This wheel drives a hub and also releases a spring brake. Heights are from its lower face; angles run counter-clockwise from the hub's key, seen from above. An 11-tooth pinion, module 0.3, shifted out by 0.4, drives it at 9.0 mm centres, 49:11, up to height 1.75. The brake coil, 8.4 mm across, fills the middle up to 4.75. The wheel rests on the hub at 4.85, round a 4.16 mm boss with a key 1.2 mm wide reaching radius 3.6; a pinion covers the boss at 5.7. Winding in (counter-clockwise) it pushes the key, with 204 N mm at stall. Turning back it must meet the spring's tang, which stands out to radius 5.3 near 189 degrees, after about 14 degrees, and the key after 35. A 6.3 mm pinion turns 9.0 mm away above 1.8, and a wheel passes over at 6.1. 1,500 a year.

The brake fills the centre, so the wheel becomes a hat: a toothed rim 1.5 mm thick with a hollow hub over the coil. The hat is 10.4 mm outside and 8.8 inside, which leaves 0.2 mm round the coil and 0.65 mm to the neighbouring pinion.

Its roof is 0.8 mm thick and ends 0.05 mm under the covering pinion. That gap matters: a clamped wheel could not turn back to release the brake. So the roof's thickness is held to ±0.03 mm and the boss's height above the wheel's seat to ±0.015 mm, which leaves at least 0.05 - 0.045 = 0.005 mm. The 4.2 mm bore runs on the boss. A keyway to radius 4.1 gives the key 35 degrees of free turn.

An arc-shaped window, 2 mm wide at radius 5, lets the tang through. Its end reaches the tang well before the key is met. About 0.85 mm of rim remains outside it.

The wheel is turned from 42CrMo4 bar at 30 HRC, then milled and hobbed. The key takes about 204 / 3 = 68 N.

CAD program (build123d, mm):

```python
"""Second wheel."""

import math
from collections import namedtuple
from build123d import *

LEAD_IN = 0.3
Gear = namedtuple("Gear", "module teeth shift z0 z1 backlash", defaults=[0.02])
SHIFT = 0.4
TIP_CUT = 0.1
PRESSURE_ANGLE = 20.0
SECOND_WHEEL = Gear(0.3, 49, -SHIFT, 27.7, 29.2)
SECOND_PINION = Gear(0.4, 10, SHIFT, 33.4, 36.15)
FINE_BREAK = 0.1
END_PLAY = 0.05
HAT_D, HAT_BORE, HAT_ROOF, HAT_H = 10.4, 8.8, 0.8, SECOND_PINION.z0 - END_PLAY - SECOND_WHEEL.z0  # the second wheel's hollow hub
WHEEL_BORE = 4.2
KEY_W = 1.2
KEYWAY_R = 4.1
LOST_MOTION = 35
KEY_FILLET = 0.6
WINDOW_R, WINDOW_W, WINDOW_ARC = 5.0, 2.0, (135, 195)  # the wheel's window for the lower tang, between the centres of its round ends
UP = (Align.CENTER, Align.CENTER, Align.MIN)
UNDERSIDE = Plane.XY.rotated((180, 0, 0))


def polar(r, angle):
    return r * math.cos(angle), r * math.sin(angle)


def tip_d(gear):
    return gear.module * (gear.teeth + 2 + 2 * gear.shift - 2 * TIP_CUT * (gear.shift > 0))


def teeth(gear):
    """The outline of an involute spur gear with rounded roots, and a tooth on +x."""
    alpha, pitch, pitch_r = math.radians(PRESSURE_ANGLE), 2 * math.pi / gear.teeth, gear.module * gear.teeth / 2
    base_r, tip_r = pitch_r * math.cos(alpha), tip_d(gear) / 2
    root_r = pitch_r + (gear.shift - 1.25) * gear.module
    foot_r = max(base_r, root_r + 0.25 * gear.module)
    thickness = gear.module * (math.pi / 2 + 2 * gear.shift * math.tan(alpha)) - gear.backlash

    def flank(r, tooth, side):
        roll = math.acos(base_r / r)
        return polar(r, tooth * pitch + side * (thickness / (2 * pitch_r) + math.tan(alpha) - alpha - math.tan(roll) + roll))

    arcs = []
    for k in range(gear.teeth):
        arcs += [[flank(r, k, side) for r in (foot_r, (foot_r + tip_r) / 2, tip_r)[::-side]] for side in (-1, 1)]
        arcs += [[flank(tip_r, k, side) for side in (-1, 0, 1)], [flank(foot_r, k, 1), polar(root_r, (k + 0.5) * pitch), flank(foot_r, k + 1, -1)]]
    return Face(Wire([Edge.make_three_point_arc(*arc) for arc in arcs]))


def width(gear):
    return gear.z1 - gear.z0


def at_radius(plan, r):
    """The corners of a plan that lie at r from its origin."""
    return plan.vertices().filter_by(lambda corner: abs(math.hypot(corner.X, corner.Y) - r) < 1e-4)


def keyway_plan():
    """The second wheel's bore, with the room that the hub's key sweeps; the flank that winds in lies against the key."""
    with BuildSketch() as plan:
        for angle in (0, LOST_MOTION / 2, LOST_MOTION):
            Rectangle(HAT_D, KEY_W, rotation=angle, align=(Align.MIN, Align.CENTER))
        Polygon((0, 0), (HAT_D, 0), polar(HAT_D, math.radians(LOST_MOTION)), align=None)
        Circle(KEYWAY_R, mode=Mode.INTERSECT)
        Circle(WHEEL_BORE / 2)
        fillet(at_radius(plan, KEYWAY_R), KEY_FILLET)
        fillet(at_radius(plan, WHEEL_BORE / 2), KEY_FILLET + FINE_BREAK)
    return plan.sketch


with BuildPart() as wheel:
    extrude(teeth(SECOND_WHEEL), amount=width(SECOND_WHEEL))
    Cylinder(HAT_D / 2, HAT_H, align=UP)
    chamfer(wheel.edges().group_by(Axis.Z)[-1], LEAD_IN)
    with Locations(UNDERSIDE):
        Hole(HAT_BORE / 2, HAT_H - HAT_ROOF)
    with Locations(UNDERSIDE.offset(HAT_ROOF - HAT_H)):
        CounterSinkHole(WHEEL_BORE / 2, WHEEL_BORE / 2 + LEAD_IN, HAT_ROOF, 90)
    with BuildSketch():
        add(keyway_plan())
        SlotArc(CenterArc((0, 0), WINDOW_R, WINDOW_ARC[0], WINDOW_ARC[1] - WINDOW_ARC[0]), WINDOW_W)
    extrude(amount=HAT_H, mode=Mode.SUBTRACT)

result = wheel.part
```
